The charging shaft of a circuit breaker turns in two places, each on a 5 mm plate with a 53 hole: on the left in a sprag backstop, on the right in a 6205 bearing, both 25 x 52 x 15 and fitted through that hole. Each place needs a seat on the plate's inner face, 3,000 a year, within 17.5 of that face, where a pawl's spring goes round, and within 43 of the axis, where a stop pin stands. The right seat carries 4.3 kN across the axis from the closing spring, while the left one must also keep the backstop's outer ring, which has a keyway 8 wide and 2 deep, from turning under 53 N m, and the case can be reached only from its open front.

Two seats of the same size, one of which must also resist torque, can be one piece. It is turned from S235 tube, 68 outside and 16 long, and welded to its plate.

The seat is 14 deep and ends at a lip 2 thick with a 46 bore. The bearing is 15 wide, so the last 1 stands in the plate's 53 hole. That keeps the ring 1.5 clear of the pawl's spring.

An 8 hole through the wall, facing the open front, takes a dowel 10 long. The wall is 8 thick, so 2 of the dowel reach into the backstop's keyway. At a radius of 25, 53 N m puts 2.1 kN on it, or 2,100 / (8 x 8) = 33 N/mm² in the wall on average. The push comes 5 from the middle of the wall, so its inner edge bears 33 x (1 + 6 x 5 / 8) = 157 N/mm², still under the 235 at which S235 yields. On the right the hole stays empty.

The seats are bored 0.02 under 52, for a press fit, and only after their plates are welded to the frame's back wall and roof, both in one line. The heat would move seats that were finished earlier. The frame's side plates go on after the boring, as they have no hole on this axis for the bar; their welds lie 110 or more from the seats.

CAD program (build123d, mm):

```python
"""Charging boss."""

from build123d import *

SNUG = 0.02
BEARING = (25, 33.6, 52, 15)  # 6205, and the backstop CSK25 PP: bore, inner ring, outside, width
CHARGING_SEAT = (BEARING[2] - SNUG, 14)
SEAT_LIP = 2
CHARGING_BOSS = (68, 46)
KEY_W = 8
CUT = Mode.SUBTRACT
RIGHT = (1, 0, 0)


def outline(*corners):
    """A polygon; a third number is that corner's radius."""
    corners = [(c.X, c.Y) if isinstance(c, Vector) else c for c in corners]
    with BuildSketch() as sketch:
        Polygon(*[c[:2] for c in corners], align=None)
        for u, v, radius in (c for c in corners if any(c[2:])):
            fillet(sketch.vertices().sort_by_distance((u, v, 0))[0], radius)
    return sketch.sketch


def rounds(diameter, *centres):
    with BuildSketch() as sketch:
        with Locations(*(centres or [(0, 0)])):
            Circle(diameter / 2)
    return sketch.sketch


def along_x(sketch, start, end, mode=Mode.ADD):
    """Extrudes a sketch in (y, z) into the piece that is being built."""
    extrude(Plane.YZ.offset(start) * sketch, end - start, dir=RIGHT, mode=mode)


def turned(*profile, mode=Mode.ADD):
    """Revolves a profile in (radius, z)."""
    revolve(Plane.XZ * outline(*profile), Axis.Z, mode=mode)


(outside, lip), seat, deep = (d / 2 for d in CHARGING_BOSS), CHARGING_SEAT[0] / 2, CHARGING_SEAT[1]
with BuildPart() as boss:
    turned((seat + 0.5, 0), (outside, 0), (outside, deep + SEAT_LIP - 0.5), (outside - 0.5, deep + SEAT_LIP), (lip, deep + SEAT_LIP), (lip, deep), (seat, deep), (seat, 1))
    along_x(rounds(KEY_W, (0, deep / 2)), -outside, 0, CUT)

result = boss.part
```
